A flat seal is wanted between the rear shield of a servo motor and its encoder cover. Positions are from the motor's axis.
- Both faces are squares of about 55.5 mm with notched corners: arms 36.5 mm wide, outer corners of 3 mm radius, notches of 5.5 mm.
- Stops hold the two faces 1.55 mm apart. They are collars 4.6 mm across, round M3 screws at (±23.6, ±14.4).
- The cover's wall is 2.2 mm thick at its mouth, with a pillar of 3.6 mm radius round each screw. The screws' holes lie outside the sealed room.
- Four lips on the shield stand inside the seal, 14 mm wide and reaching 25.5 mm from the axis.
- It must keep out dust, splashes and oil mist at up to 85 °C, and must survive the cover being taken off for a new cable.
- 20,000 a year.

Oil mist and 85 °C suit NBR, and a flat outline can be cut from sheet with a steel-rule die. No mould is needed.

The sheet is 2 mm thick. In a gap of 1.55 mm it is squeezed by 0.45 mm, or 22 per cent, which leaves some squeeze when sheet and collars are at their limits. The collars carry the screws' force, so tightening harder does not crush the rubber.

Along the flats the land is 2.1 mm wide. Its inner edge then lies 25.65 mm from the axis, 0.15 mm outside the lips, which centre the gasket while the cover is put on. Round each screw the land widens to follow the pillar, so the seal runs inside the screw hole. The four holes are 4.8 mm across and clear the collars by 0.1 mm all round.

CAD program (build123d, mm):

```python
"""Cover gasket."""

import math
from build123d import *

FRAME_W, ARM_W = 55.5, 36.5
CORNER_R, NOTCH_R = 3, 5.5
SCREW_FAR, SCREW_NEAR = 23.6, 14.4  # cover screws lie in the side arms
GASKET_T = 2
GASKET_LAND = 2.1
STOP_HOLE_D = 4.8
PILLAR_R = 3.6
PILLAR_BLEND = 1.8


def four(x, y):
    return [(x, y), (-x, y), (-x, -y), (x, -y)]


def turned(x, y, angle):
    c, s = math.cos(math.radians(angle)), math.sin(math.radians(angle))
    return x * c - y * s, x * s + y * c


COVER_SCREWS = four(SCREW_FAR, SCREW_NEAR)


def cross_corners(width, grow=0.0):
    """Corners (x, y, radius) of the notched square, moved outward by grow."""
    far, near = width / 2 + grow, ARM_W / 2 + grow
    corner = max(CORNER_R + grow, PILLAR_BLEND)
    quarter = [(far, near, corner), (near, near, NOTCH_R - grow), (near, far, corner)]
    return [(*turned(x, y, angle), r) for angle in range(0, 360, 90) for x, y, r in quarter]


def rounded(corners):
    """A sketch from corners (x, y, radius)."""
    with BuildSketch() as outline:
        Polygon(*[(x, y) for x, y, _ in corners], align=None)
        for x, y, r in corners:
            if r:
                fillet(outline.vertices().sort_by_distance((x, y, 0))[0], r)
    return outline.sketch


def gasket_window():
    """Corners (x, y, radius) of the gasket's opening, which leaves a land round each cover screw."""
    far, near = FRAME_W / 2 - GASKET_LAND, ARM_W / 2 - GASKET_LAND
    land_x, land_y = SCREW_FAR - PILLAR_R, SCREW_NEAR - PILLAR_R
    quarter = [(far, land_y, PILLAR_BLEND), (land_x, land_y, PILLAR_R), (land_x, near + 1.3, PILLAR_BLEND), (near, near + 4.3, 3), (near, far, 1.5)]
    half = quarter + [(-x, y, r) for x, y, r in quarter[::-1]]
    return half + [(-x, -y, r) for x, y, r in half]


with BuildPart() as gasket:
    with BuildSketch():
        add(rounded(cross_corners(FRAME_W)))
        add(rounded(gasket_window()), mode=Mode.SUBTRACT)
        with Locations(*COVER_SCREWS):
            Circle(STOP_HOLE_D / 2, mode=Mode.SUBTRACT)
    extrude(amount=GASKET_T)

result = gasket.part
```
